An 18 kg battery stands on the steel base plate of a mobile robot. Screws hold its front feet, but its two rear feet can't be reached with a tool once the battery is in. Each needs something that holds it down.

- Each rear foot is 16 mm wide and 4 mm thick, lies on the plate and sticks out 14 mm behind the battery.
- The battery must come free when it is slid 12 mm forward.
- A hard knock tries to lift each foot with up to 100 N.
- The base plate is 6.35 mm thick and may be slotted.
- 3,000 a year.

Since the battery already slides to come out, the simplest hold-down is a small fixed arch that the foot slides under. It is a flat piece of 4.76 mm S235, cut by laser, stood on edge and welded to the base plate.

The opening is 18 mm wide and 4.6 mm high. That leaves 1 mm at each side of the foot and 0.6 mm above it, enough to find the way in blind and too little to rattle far. With the arch 7 mm behind the battery, a 12 mm slide frees the foot.

The arch is 38 mm wide and 13 mm high. Over the opening 8.4 mm of steel remain: 100 × 18 / 4 = 450 N mm over 4.76 × 8.4² / 6 = 56 mm³ gives 8 MPa. Two tenons, each 6 mm long, drop into slots in the plate and place the arch for welding.

The model, in CadQuery:

```python
"""Battery bridge. A rear foot of the battery slides under it."""

import cadquery as cq

PLATE = 4.76  # stock gauges
TENON = 4
FOOT_T = 4


def both(half):
    """The corners of a symmetric outline, from those of its +x half."""
    return [*half, *[(-x, y) for x, y in half[::-1]]]


PROFILE = "YZ"  # (y, z), heights along x, which points to the rear once the arch is in place

corners = both([(9, FOOT_T + 0.6), (9, 0), (19, 0), (19, 13)])

tenons = (
    cq.Workplane("XY")
    .pushPoints([(0, 12), (0, -12)])
    .rect(PLATE, 6)
    .extrude(TENON, both=True)
)

result = (
    cq.Workplane(PROFILE)
    .polyline(corners)
    .close()
    .extrude(PLATE / 2, both=True)
    .edges("|X and >Z")
    .fillet(5)
    .union(tenons)
)
```
